- Closes the front of a vane actuator's oil chamber and carries the front shaft bearing.
- Measured from the output face, z = 0, on the shaft axis:
  - housing: 78 outside, front face at z −12; register 59 across down to z −22, where the 56 chamber begins; four M4 threads on a 68 circle, at 45° to X and Y
  - needle bearing 25 x 32 x 16, flush with z = 0
  - shaft: 25 journal, and a 29 hub whose shoulder runs 0.03 from the chamber's end
  - two 6 mm dowels, radius 21.25, 30° each side of +Y, standing up to 5 out of the chamber
- The driven hub turns from z = +1, so nothing may stand above z = 0.
- Oil reaches 6 MPa; the bearing takes 6.4 kN.
- No oil may leak outward or past the chamber's end.
- 42 a year.

Everything that matters here is concentric, so the cap is turned and bored from 7075-T6; only the screw and dowel holes need the mill.

The end of the chamber must be shut tight and at a known height. The cap therefore seats on its spigot's face alone, at z −22, and its flange stands 0.2 clear of the housing. If both faces were meant to touch, the flange could land first and leave a leak past the vane.

One O-ring groove on the spigot stops oil going outward, and one in the 6 mm land below the bearing seals the shaft. The dowel holes are 6 deep and slightly free, so the cap slides on after the barrier is fixed.

If oil filled the whole end, it would push with 6 × π/4 × (59² − 25²) = 13.5 kN, or 3.4 kN a screw. That is about 380 MPa in an M4. Their heads sink 4.5 deep, below the turning hub.

CAD program (build123d, mm):

```python
"""Large cap."""

import math
from collections import namedtuple
from functools import cache
from build123d import *

SIDES = {1: "left", -1: "right"}
Z = Vector(0, 0, 1)


def rod(d, start, way, length):
    return Solid.make_cylinder(d / 2, length, Plane(origin=start, z_dir=way))


CLEARANCE = {3: 3.4, 4: 4.5, 5: 5.5, 6: 6.6, 8: 9, 10: 11, 12: 13.5}
CAP_HEAD = {3: 5.5, 4: 7, 5: 8.5, 6: 10, 8: 13, 10: 16}  # ISO 4762
SUNK_HEAD = 2.24  # ISO 10642, times the thread
LEAD_IN, DRILL_POINT = 0.3, 0.3
Bore = namedtuple("Bore", "kind at way d depth through head pitch", defaults=[0])
SHARP = False


def reamed(at, way, d, depth, through=True):
    return Bore("ream", Vector(at), Vector(way), d, depth, through, None)


def cleared(at, way, m, depth, head=None):
    """A through hole for a screw; head is "sunk", or the depth of a counterbore."""
    head = round(SUNK_HEAD * m + 0.1, 1) if head == "sunk" else head and (CAP_HEAD[m] + 0.5, head)
    return Bore("drill", Vector(at), Vector(way), CLEARANCE[m], depth, True, head)


def core_hole(hole):
    """The drill's diameter and the depth to which it is full."""
    if hole.kind != "tap":
        return hole.d, hole.depth
    return round(hole.d - hole.pitch + 0.01, 1), hole.depth + (0 if hole.through else 2 * hole.pitch)


def cut_holes(holes):
    """Cuts a list of holes into the part in hand."""
    tools = []
    for hole in holes:
        r, (core, deep) = hole.d / 2, core_hole(hole)
        mouth = [(r, -0.5)]
        if isinstance(hole.head, tuple):
            mouth = [(hole.head[0] / 2, -0.5), (hole.head[0] / 2, hole.head[1]), (r, hole.head[1])]
        elif hole.head:
            mouth = [(hole.head / 2, -0.5), (hole.head / 2, 0), (r, hole.head / 2 - r)]
        elif hole.kind == "ream" and hole.head is not SHARP:
            mouth = [(r + LEAD_IN, -0.5), (r + LEAD_IN, 0), (r, LEAD_IN)]
        step = [(r, hole.depth), (core / 2, hole.depth)] if hole.kind == "tap" else []
        floor = [(r, deep + 0.01), (0, deep + 0.01)] if hole.through else [*step, (core / 2, deep), (0, deep + DRILL_POINT * core)]
        plane = Plane(origin=hole.at, z_dir=hole.way)
        outline = Wire.make_polygon([plane.from_local_coords((u, 0, v)) for u, v in [(0, -0.5), *mouth, *floor]])
        tools.append(Solid.revolve(Face(outline), 360, Axis(hole.at, hole.way)))
    add(tools, mode=Mode.SUBTRACT)


def circle_of(count, d, first=0):
    return [(d / 2 * math.cos(a), d / 2 * math.sin(a)) for a in (math.radians(first + 360 * k / count) for k in range(count))]


def turned(profile):
    """A part turned about Z from its half section (radius, z)."""
    with BuildPart() as part:
        with BuildSketch(Plane.XZ):
            with BuildLine():
                Polyline(*profile, close=True)
            make_face()
        revolve(axis=Axis.Z)
    return part.part


def ring(bore, od, low, high):
    return turned([(bore / 2, low), (od / 2, low), (od / 2, high), (bore / 2, high)])


Vane = namedtuple("Vane", "od bore hub journal bearing bearing_od bearing_w cap register recess circle af hub_t screw washer blade key pin channel cord groove port sensor ears")
LARGE = Vane(78, 56, 29, 25, "HK2516", 32, 16, 12, 59, 1, 68, 19, 12, 8, 32, 8, 8, 6, 3, 5, 6.5, 50, 46, 54)
SMALL = Vane(58, 38, 20, 17, "HK1712", 23, 12, 14, 41, 4, 48, 12, 14, 6, 16, 6, 6.5, 4, 2, 3, 4, 65, 36, 29.5)
PIN_BEARING = 30
PIN_DEEP = 6
LAND = 6
LAND_PLAY = 0.1
FLANGE_GAP = 0.2  # a cap seats on its spigot's face alone, which shuts the chamber; its flange stands clear of the housing
GLAND_W = 2
GLAND_D = 1.2
GLAND_LIP = 2.5
CAP_SINK = 4.5
DOWEL_FIT = 0.02
SEAT_PRESS = 0.03  # R6 seats for the needle cups


def barrier_pins(v, z):
    return [Vector(0, (v.bore + v.hub) / 4, z).rotate(Axis.Z, s * PIN_BEARING) for s in SIDES]


def barrier_pin_holes(v, wall, way, tight):
    """The holes for the barrier's dowels in one of the chamber's ends."""
    return [reamed(spot, way, v.pin + (-DOWEL_FIT if tight else DOWEL_FIT), PIN_DEEP, through=False)._replace(head=SHARP) for spot in barrier_pins(v, wall)]


def shaft_gland(v, wall, way):
    """The O-ring's groove in the land beyond one of the chamber's ends: root diameter, lower z, width."""
    return v.journal + 2 * GLAND_D, wall + way * (GLAND_LIP + GLAND_W / 2) - GLAND_W / 2, GLAND_W


def cap_holes(v):
    """A large cap's own four screws; in a small cap, the four long ones that mount the whole actuator."""
    return [cleared((x, y, 0), -Z, 4, v.cap, CAP_SINK) for x, y in circle_of(4, v.circle, 45)]


SMALL_CAP_HOLES = [cleared((x, y, 0), -Z, 3, SMALL.cap, CAP_SINK) for x, y in circle_of(4, SMALL.circle)]  # its own four


def cap_profile(v):
    """Outside from the spigot's face up, and inside from the output face down."""
    rim, spigot, low = v.od / 2, (v.register - 0.04) / 2, -v.bearing_w - LAND
    outside = [(spigot - LEAD_IN, low), (spigot, low + LEAD_IN), (spigot, FLANGE_GAP - v.cap), (rim, FLANGE_GAP - v.cap), (rim, -0.5), (rim - 0.5, 0)]
    seat, land = (v.bearing_od - SEAT_PRESS) / 2, (v.journal + LAND_PLAY) / 2
    return outside, [(seat + LEAD_IN, 0), (seat, -LEAD_IN), (seat, -v.bearing_w), (land, -v.bearing_w), (land, low)]


def cap_glands(v):
    """The O-rings' grooves on the spigot and in the land."""
    low = -v.bearing_w - LAND
    return (v.register - 2 * GLAND_D, low + 1, GLAND_W), shaft_gland(v, low, 1)


def cap_pin_holes(v):
    return barrier_pin_holes(v, -v.bearing_w - LAND, Z, tight=False)


def end_cap(v):
    (root, z, width), (inner_root, inner_z, _) = cap_glands(v)
    with BuildPart() as cap:
        add(turned(sum(cap_profile(v), [])))
        add([ring(root, v.od, z, z + width), rod(inner_root, (0, 0, inner_z), Z, width)], mode=Mode.SUBTRACT)
        cut_holes(cap_holes(v) + cap_pin_holes(v) + (SMALL_CAP_HOLES if v is SMALL else []))
    return cap.part


@cache
def make_large_cap():
    return end_cap(LARGE)


result = make_large_cap()
```
